A vertical slide carries this plate, which holds a vacuum spindle parallel to the travel. In the instrument's x and z, at the lowest position, the rail carriage behind it is 27 wide, centred at (56, 38), with M3 threads 3.5 deep at x 46 and 66, z 30.5 and 45.5. Only its left side is ground. In front, the spindle housing spans x 74 to 102, z 76 to 110.9, with M3 screws at x 79 and 97, z 81 and 99, and 4 mm dowels at z 90. An encoder bracket has 3 mm dowels at x 79 and 97, z 49.5, and M3 screws at z 44. A motor bracket's M3 screws at x 43 and 66, z 62, need 1.5 mm of sideways adjustment. A nut holder meets the foot at z 22 with M3 screws at x 52 and 60, and pushes up to 40 N. A 4 mm stop pin sits at (78, 37). We build 200 a year.

Much of what sets the spindle's direction is on this one plate, so the carriage's seat and all dowel holes are cut in one set-up. It is milled from 6061-T6 and anodised.

Screws alone would let the plate settle at a slight angle. A ledge 2 mm high and 30 long therefore bears on the carriage's ground side at x 42.5. It is pressed home while the screws are tightened.

The plate is 6 mm thick. Counterbores 3 deep sink the carriage screws, so an M3 x 6 enters the carriage by 3 of its 3.5 mm. The M3 threads in the foot keep 1.5 mm of metal on each side.

The motor bracket gets two short slots, 3.4 wide with 1.5 mm of adjustment. Housing and encoder bracket have fixed dowels instead, so adjusting the motor doesn't move them. Above z 68 the plate narrows to the housing's 28 mm.

CAD program (OpenSCAD, mm):

```openscad
/* Lift plate. The spindle housing's face lies on y = 0. */

$fn = 96;
eps = 0.01;

SIDES = [-1, 1];
PITCH = 0.5;  // M3
CLEAR = 3.4;
COUNTERBORE = 6;
MILL_R = 3.5;
DOWEL_D = 3;
PRESS = 0.02;  // dowel holes are reamed so much under size
CHUCK_X = 88;
STOP_PIN_D = 4;
RAIL_WIDE = 27;
RAIL_ALONG = 15;
RAIL_ACROSS = 20;
LIFT_RAIL_X = 56;
LIFT_CARRIAGE_Z = 38;
LIFT_PLATE_T = 6;
LIFT_PLATE_X = 38;
LIFT_PLATE_FOOT = 22;
LIFT_PLATE_SHOULDER = 68;
CARRIAGE_SINK = 3;
LIFT_HOLDER_X = [52, 60];
LIFT_STOP = [78, 37];
LIFT_PLATE_STEP = 40;
LIFT_PLATE_THREAD = 7;
// the lift plate's ledge bears on the carriage's ground side, and squares the spindle to the rail
LEDGE_X = LIFT_RAIL_X - RAIL_WIDE / 2;
LEDGE_H = 2;
LEDGE_TOP = 52;
HOUSING_W = 28;
HOUSING_Z = 76;
HOUSING_FLOOR = 2;
SPINDLE_BEARING = [8, 16, 5, 10.6];  // 688: bore, outside, width, inner ring
SEAL_L = 22;
WAVE_H = 0.9;
LOWER_BEARING_Z = HOUSING_Z + HOUSING_FLOOR;
SEAL_Z = LOWER_BEARING_Z + SPINDLE_BEARING[2];
UPPER_BEARING_Z = SEAL_Z + SEAL_L;
HOUSING_TOP = UPPER_BEARING_Z + SPINDLE_BEARING[2] + WAVE_H;
HOUSING_SCREW_X = 9;
HOUSING_SCREW_Z = [81, 99];
HOUSING_DOWEL_D = 4;
HOUSING_DOWEL_Z = 90;
ARM_SCREW_X = [43, 66];
ARM_SCREW_Z = 62;
BELT_TAKE_UP = 1.5;
ENCODER_FOOT_SCREW_Z = 44;
ENCODER_DOWEL_Z = 49.5;

function both(size, middle = 0) = [middle - size / 2, middle + size / 2];

ENCODER_FOOT_X = both(2 * HOUSING_SCREW_X, CHUCK_X);
left = CHUCK_X - HOUSING_W / 2;
right = CHUCK_X + HOUSING_W / 2;

// Places on the plate's faces, their z pointing out of the metal.
module front(x, z) {
    translate([x, 0, z]) rotate([90, 0, 0]) children();
}

module rear(x, z) {
    translate([x, LIFT_PLATE_T, z]) rotate([-90, 0, 0]) children();
}

module foot(x) {
    translate([x, LIFT_PLATE_T / 2, LIFT_PLATE_FOOT]) rotate([180, 0, 0]) children();
}

module bore(d, depth) {
    translate([0, 0, -depth]) cylinder(d = d, h = depth + eps);
}

module drilled(d, depth) {
    rotate_extrude()
        polygon([[0, -depth - 0.3 * d], [d / 2, -depth], [d / 2, eps], [0, eps]]);
}

module tapped(d, depth) {
    bore(d, depth);
    drilled(d - PITCH, depth + 3 * PITCH);
}

module counterbored(sink, through) {
    bore(CLEAR, through);
    bore(COUNTERBORE, sink);
}

module slot(length, d) {
    hull()
        for (x = both(length)) translate([x, 0]) circle(d = d);
}

module side() {
    difference() {
        offset(r = -MILL_R) offset(delta = MILL_R)
            polygon([
                [LIFT_PLATE_X, LIFT_PLATE_FOOT],
                [left, LIFT_PLATE_FOOT],
                [CHUCK_X, LIFT_PLATE_STEP],
                [right, LIFT_PLATE_STEP],
                [right, HOUSING_TOP],
                [left, HOUSING_TOP],
                [left, LIFT_PLATE_SHOULDER],
                [LIFT_PLATE_X, LIFT_PLATE_SHOULDER]
            ]);
        for (x = ARM_SCREW_X)
            translate([x, ARM_SCREW_Z]) slot(BELT_TAKE_UP, CLEAR);
    }
}

module plate() {
    through = LIFT_PLATE_T + eps;

    difference() {
        union() {
            translate([0, LIFT_PLATE_T, 0]) rotate([90, 0, 0])
                linear_extrude(LIFT_PLATE_T) side();
            translate([LIFT_PLATE_X, 0, LIFT_PLATE_FOOT])
                cube([LEDGE_X - LIFT_PLATE_X, LIFT_PLATE_T + LEDGE_H, LEDGE_TOP - LIFT_PLATE_FOOT]);
        }

        for (x = both(RAIL_ACROSS, LIFT_RAIL_X), z = both(RAIL_ALONG, LIFT_CARRIAGE_Z))
            front(x, z) counterbored(CARRIAGE_SINK, through);
        front(LIFT_STOP[0], LIFT_STOP[1]) bore(STOP_PIN_D - PRESS, through);
        for (s = SIDES)
            front(CHUCK_X + s * HOUSING_SCREW_X, HOUSING_DOWEL_Z)
                bore(HOUSING_DOWEL_D - PRESS, through);
        for (x = ENCODER_FOOT_X) {
            front(x, ENCODER_DOWEL_Z) bore(DOWEL_D - PRESS, through);
            front(x, ENCODER_FOOT_SCREW_Z) bore(3, through);
        }

        for (s = SIDES, z = HOUSING_SCREW_Z)
            rear(CHUCK_X + s * HOUSING_SCREW_X, z) counterbored(CARRIAGE_SINK, through);

        for (x = LIFT_HOLDER_X)
            foot(x) tapped(3, LIFT_PLATE_THREAD);
    }
}

plate();
```
